Inside a granulator, an upright partition parts the middle bay from the belt drive at its left. Datum: x right from the middle, y back from the front, z up from the floor (mm).

- Bay face at x = -240; deck top z = 141; a cover top rests at z = 1008; covers enclose y = 2 to 918.
- M6 threads in the deck: x = -258, y = 110, 460, 850.
- Brackets 8 thick stand at y = 2 and 910, x = -436 to -250, up to z = 235. The wall comes in past them from the left.
- Through it pass (y, z): a bearing flange of 190 (310, 740); a pipe of 100 (255, 309); a motor of 314 (696, 352), with feet 310 wide and their underside at z = 192. The motor shifts 25 toward the bearing and 20 away. At the wall only its ribs reach 314; they end 30 below the axis, and under them its body is 270 round.
- It holds M8 screws at (590.5, 608), (902.5, 608), (30, 995.5), (890, 995.5), an M10 at (880, 647) and an M16 gland at (478, 270).
- M5 covers close round bearing and motor. The bearing's has three screws on a circle of 222, one of them at the top; the motor's has four, at (545.6, 507), (845.6, 507), (519.6, 232) and (871.6, 232).
- 150 yearly.

One sheet of 3 mm S235, laser-cut with all its openings, needs a single bend: a foot 28 wide, turned to the left. The foot lands on the deck's screws and leaves the bay side flat.

The bearing port is 200, so the 190 flange passes with 5 all round. The pipe's hole is 102.

The motor's opening is made of three shapes. A circle of 358 leaves 22 round the motor's ribs, enough for its 20 of outward travel. It is cut off at z = 187, 30 below the motor's body, which sinks by about 15 on that travel. A circle of 322, shifted 25 toward the bearing, leaves 4 round it at the other end. Below the axis the opening is at least 320 wide down to z = 192, and only its last 5 have rounded corners, so that the feet pass too when the motor is taken out.

The lower front and rear corners are cut back by 8.5 up to z = 236. Without that, the wall would strike the brackets on its way in.

Holes of 7 take weld nuts for the M5 covers, so one fitter can screw them on from the belt side.

The model, in FreeCAD:

```python
"""Left wall."""

import FreeCAD as App
import Part
from FreeCAD import Vector
from math import atan2, cos, degrees, pi, radians, sin, sqrt

LEFT = Vector(-1, 0, 0)
BACK = Vector(0, 1, 0)
SIDES = (-1, 1)
CLEAR = {4: 4.5, 5: 5.5, 6: 6.6, 8: 9, 10: 11, 12: 13.5, 16: 17.5}  # ISO 273 clearance holes
NUT_HOLE = {4: 6, 5: 7, 6: 8, 8: 10.5, 10: 12.5}  # DIN 929: holes for the pilots


def polar(r, angle, about=(0, 0)):
    return about[0] + r * cos(radians(angle)), about[1] + r * sin(radians(angle))


HALF = 450
DEPTH = 920
TOP = 1010
BAY = 240  # half width of the bay between the covers
SHEET = 2
WALL = 3
UNDER = 135
DECK_THICK = 6
DECK = UNDER + DECK_THICK
BRACKET_TOP = 235
BRACKET_THICK = 8
WALL_FOOT, WALL_SCREW_X, WALL_SCREW_Y = 28, BAY + 18, (110, 460, 850)
HATCH_Y = 578
HATCH_Z = 618
RAIL = 25
RAIL_THICK = 16
HATCH_LUG, COVER_LUG_Y = (30, 12, 25), 30  # lugs under the left cover's top tie this wall to it
APRON_LIP = HATCH_Z - SHEET - RAIL_THICK
ROTOR_Y, ROTOR_Z, TILT = 310, 740, 45
CUTTER = App.Placement(Vector(0, ROTOR_Y, ROTOR_Z), App.Rotation(Vector(1, 0, 0), -TILT))


def upright(v, w):
    """(y, z) of a point in the cutter's frame."""
    p = CUTTER.multVec(Vector(0, v, w))
    return p.y, p.z


SPLIT_W = 40
HOPPER_PIVOT = (255, SPLIT_W)
HOPPER_SWING = 40
FLANGE_D = 190
BEARING_PORT = FLANGE_D + 10
HOPPER_V = 215
STOP_BAR_D, STOP_BAR_W = 25, 405
FLYWHEEL_D = 400
PULLEY_D = 160
BELT_LENGTH = 2000
MOTOR_Z = 352
MOTOR_HEIGHT = 160
MOTOR_D = 314
BELT_STRAIGHT = BELT_LENGTH - pi * (FLYWHEEL_D + PULLEY_D) / 2
CENTRES = (BELT_STRAIGHT + sqrt(BELT_STRAIGHT ** 2 - 2 * (FLYWHEEL_D - PULLEY_D) ** 2)) / 4
MOTOR_Y = ROTOR_Y + sqrt(CENTRES ** 2 - (ROTOR_Z - MOTOR_Z) ** 2)
SHROUD_D = MOTOR_D + 8
TAKE_UP = (-25, 20)  # the motor swings so far toward and from the rotor; each belt is set to 400 N, and then gives 10 under 35 N
BLOWER_Y, BLOWER_Z, PIPE_D = 255, 309, 100

# (y, z) of the holes in the wall
WALL_GLAND = (478, 270)  # for the blower's cable
STOP_BAR = polar(HOPPER_PIVOT[0] - HOPPER_V - STOP_BAR_D / 2, TILT - HOPPER_SWING + 90,
                 polar(STOP_BAR_W - SPLIT_W, TILT - HOPPER_SWING, upright(*HOPPER_PIVOT)))
HATCH_RAIL_SCREWS = [(y, APRON_LIP + RAIL_THICK / 2) for y in (HATCH_Y + RAIL / 2, DEPTH - 5 - RAIL / 2)]
BEARING_COVER_NUTS = [polar(222 / 2, angle, (ROTOR_Y, ROTOR_Z)) for angle in (90, 210, 330)]
COVER_LUG_SCREWS = [(y, TOP - SHEET - HATCH_LUG[2] / 2) for y in (COVER_LUG_Y, DEPTH - COVER_LUG_Y)]
MOTOR_COLLAR_NUTS = [(MOTOR_Y + side * along, MOTOR_Z + up) for up, along in ((155, 150), (-120, 176)) for side in SIDES]


def hole(place, d):
    """A cutter through the upright of the wall, at (y, z)."""
    return Part.makeCylinder(d / 2, 3 * WALL, Vector(-BAY + WALL, *place), LEFT)


def motor_opening():
    """The motor passes through it once its terminal box and eye are unscrewed."""
    sill = MOTOR_Z - MOTOR_HEIGHT - 5
    toward_rotor = degrees(atan2(ROTOR_Z - MOTOR_Z, ROTOR_Y - MOTOR_Y))
    opening = hole((MOTOR_Y, MOTOR_Z), MOTOR_D + 2 * TAKE_UP[1] + 4)
    opening = opening.fuse(hole(polar(-TAKE_UP[0], toward_rotor, (MOTOR_Y, MOTOR_Z)), SHROUD_D))
    opening = opening.cut(Part.makeBox(HALF, DEPTH, sill, Vector(-HALF, 0, 0)))
    lower = Part.makeBox(3 * WALL, 320, MOTOR_Z - sill, Vector(-BAY - 2 * WALL, MOTOR_Y - 160, sill))
    lower = lower.makeFillet(5, [e for e in lower.Edges if e.BoundBox.XLength > WALL])
    return opening.fuse(lower).removeSplitter()


# bent sheet, with an inner radius equal to its thickness
bend_x, bend_z = -BAY - 2 * WALL, DECK + 2 * WALL


def on_bend(r, angle):
    x, z = polar(r, angle, (bend_x, bend_z))
    return Vector(x, SHEET, z)


foot_x, top_z = -BAY - WALL_FOOT, TOP - SHEET
foot_under = Vector(foot_x, SHEET, DECK)
foot_over = Vector(foot_x, SHEET, DECK + WALL)
top_inner = Vector(-BAY, SHEET, top_z)
top_outer = Vector(-BAY - WALL, SHEET, top_z)
section = Part.Wire([
    Part.makeLine(foot_under, on_bend(2 * WALL, -90)),
    Part.Arc(on_bend(2 * WALL, -90), on_bend(2 * WALL, -45), on_bend(2 * WALL, 0)).toShape(),
    Part.makeLine(on_bend(2 * WALL, 0), top_inner),
    Part.makeLine(top_inner, top_outer),
    Part.makeLine(top_outer, on_bend(WALL, 0)),
    Part.Arc(on_bend(WALL, 0), on_bend(WALL, -45), on_bend(WALL, -90)).toShape(),
    Part.makeLine(on_bend(WALL, -90), foot_over),
    Part.makeLine(foot_over, foot_under),
])
wall = Part.Face(section).extrude(BACK * (DEPTH - 2 * SHEET))

relief = SHEET + BRACKET_THICK + 0.5
cutters = []
for y in (0, DEPTH - relief):  # clears the cover brackets, past which the left wall slides in
    cutters.append(Part.makeBox(HALF, relief, BRACKET_TOP + 1, Vector(-HALF, y, 0)))
for y in WALL_SCREW_Y:
    cutters.append(Part.makeCylinder(CLEAR[6] / 2, 3 * WALL, Vector(-WALL_SCREW_X, y, DECK - WALL)))
cutters.append(hole(STOP_BAR, CLEAR[10]))
cutters += [hole(place, CLEAR[8]) for place in HATCH_RAIL_SCREWS]
cutters += [hole(place, NUT_HOLE[5]) for place in BEARING_COVER_NUTS]
cutters.append(hole((ROTOR_Y, ROTOR_Z), BEARING_PORT))
cutters.append(hole(WALL_GLAND, 16.5))
cutters += [hole(place, CLEAR[8]) for place in COVER_LUG_SCREWS]
cutters.append(motor_opening())
cutters += [hole(place, NUT_HOLE[5]) for place in MOTOR_COLLAR_NUTS]
cutters.append(hole((BLOWER_Y, BLOWER_Z), PIPE_D + 2))

result = wall.cut(cutters).removeSplitter()
Part.show(result)
```
